A rod aerial has to be fixed to a drone's landing leg and point square away from it, with its height and direction adjustable at assembly.

- The leg is a plain 25 mm aluminium tube with a 1 mm wall. It may not be drilled.
- The aerial weighs 12 g. Its rod is 13 mm in diameter and 64 mm long, with a round foot 10 mm in diameter and 9 mm long.
- The rod's near end is to be 30 mm from the leg's axis.
- A 1.8 mm coaxial lead leaves the foot's end and must turn up along the leg without being pinched.
- A hard landing shakes the aircraft at about 14 g.
- Metal close to the aerial would disturb it.
- Outdoors, in sun and rain; 300 pieces a year.

Metal is ruled out next to the aerial, and 300 a year don't earn a mould, so this is printed in PA12.

The load is slight: 0.012 kg × 137 m/s² = 1.6 N, about 62 mm from the leg's axis, or 0.1 N m. Friction can hold that without a hole in the leg. A split ring, 33 mm across and 18 mm high, closes on the tube with one M3 screw through two ears. The 2 mm slit leaves it room to tighten, and loosening the screw frees both height and direction.

Opposite the ears a 16 mm boss reaches 30 mm from the leg's axis. Its 10.2 mm bore takes the aerial's foot, which is loose in it by 0.2 mm and so is glued in with epoxy. The bore is 10 mm deep, so the 9 mm foot doesn't touch its floor. Between bore and leg lie 7.5 mm of material, and a slot through them lets the lead out sideways.

The slot is there because 1.8 mm coax needs a bend of about five times its diameter, or 9 mm. A plain hole upward from a 4 mm space behind the foot would bend it to about 3 mm. Even a deeper bore can't turn it straight up: with the rod at 30 mm only 8.5 mm lies between foot and leg, and less half the lead that is a radius of 7.6 mm. A longer boss would make room, but would push the rod out past the 30 mm asked for.

Sideways there is room, since the leg's round side falls away from the lead. The slot's inner side is rounded to 8.1 mm, which holds the middle of the lead to 9 mm. Between that side and the leg 2.2 mm stays open, so the ring doesn't pinch the lead as it tightens. The slot is 3 mm high and leaves 15 of the ring's 18 mm.

Beside the ring the lead turns up in a free bend, again of 9 mm or more, and comes back to the leg. That takes just under 30 mm of height, so its first tie on the leg goes at least 40 mm above the aerial.

Rain that runs down the leg can enter the slot, and the space behind the foot has no drain. So silicone fills the slot round the lead, once the aerial is in and the clamp is tightened at its height and direction. It is the neutral kind, as the acid kind attacks aluminium.

The part in CadQuery (millimetres):

```python
"""Aerial clamp."""

import cadquery as cq

M3_CLEAR = 3.4
LEG_D = 25
AERIAL_FOOT = 10
AERIAL_CLAMP_D, AERIAL_CLAMP_W, AERIAL_BOSS, AERIAL_EAR, AERIAL_EARS, AERIAL_SCREW_X = 33, 18, 30, 26, 11, 21
COAX_D, COAX_BEND, COAX_SLOT = 1.8, 9, 3  # the bend is the least radius of the lead's middle

ears = (
    cq.Workplane("XY")
    .box(AERIAL_EAR, AERIAL_EARS, AERIAL_CLAMP_W, centered=(False, True, True))
    .edges("|Z and >X")
    .fillet(2)
)
boss = cq.Workplane("YZ").circle(AERIAL_CLAMP_W / 2 - 1).extrude(-AERIAL_BOSS)
leg = cq.Workplane("XY").circle(LEG_D / 2).extrude(AERIAL_CLAMP_W, both=True)
slit = cq.Workplane("XY").box(2 * AERIAL_EAR, 2, 2 * AERIAL_CLAMP_W, centered=(False, True, True))
foot = cq.Workplane("YZ", origin=(-AERIAL_BOSS, 0, 0)).circle(AERIAL_FOOT / 2 + 0.1).extrude(AERIAL_FOOT)

# the coaxial lead's way out, sideways past the leg
coax_x = AERIAL_FOOT - 1 - AERIAL_BOSS
bend = (  # the lead bends round this
    cq.Workplane("XY", origin=(coax_x, COAX_BEND, 0))
    .circle(COAX_BEND - COAX_D / 2)
    .extrude(COAX_SLOT, both=True)
)
coax = (
    cq.Workplane("XY", origin=(coax_x, -2, 0))
    .rect(COAX_BEND + 2, 2 * COAX_BEND, centered=False)
    .extrude(COAX_SLOT / 2, both=True)
    .cut(bend)
)

screw = (
    cq.Workplane("XZ", origin=(AERIAL_SCREW_X, 0, 0))
    .circle(M3_CLEAR / 2)
    .extrude(AERIAL_EARS, both=True)
)

clamp = (
    cq.Workplane("XY")
    .circle(AERIAL_CLAMP_D / 2)
    .extrude(AERIAL_CLAMP_W / 2, both=True)
    .union(ears)
    .union(boss)
    .cut(leg)
    .cut(slit)
    .cut(foot)
    .cut(coax)
    .cut(screw)
)

result = clamp
```
